Inside a palm-sized flying toy, a soft pouch battery lies on the floor of a tub under a circuit board. Something has to fill the space between them, so that the battery neither rattles nor lifts.

- Gap from the battery's upper face to the board: 1.0 mm, both faces flat and parallel.
- Upper face of the pouch: 10.5 × 12.6 mm, its edges rounded at 1 mm.
- The battery weighs 2.3 g and is held to the board while the two are lowered into the tub together.
- The pouch swells with age and must not be pressed hard or cut.
- Falls of 1.5 m, indoor use.
- One per toy, 200,000 toys a year.

A hard spacer would rattle when the battery is new and dent it once it swells, so this is foam. It is double-sided tape, because the battery has to hang from the board during assembly.

The tape is 1.5 mm thick. In the 1.0 mm gap it is squeezed by a third, which keeps the battery on the floor and leaves the foam able to give further as the pouch grows. A pad of 4 × 8 mm covers about a quarter of the pouch's upper face, so the rest is free to bulge. The corners are rounded at 0.5 mm. It is cut from the roll on a steel-rule die, which suits a plain flat outline in this number.

The model, in CadQuery:

```python
"""Cell pad."""

import cadquery as cq

PAD_T = 1.5
PAD_L = 4
PAD_W = 8
PAD_R = 0.5
length = PAD_L
width = PAD_W
thick = PAD_T

result = (
    cq.Workplane("XY")
    .rect(length, width)
    .extrude(thick)
    .edges("|Z")
    .fillet(PAD_R)
)
```
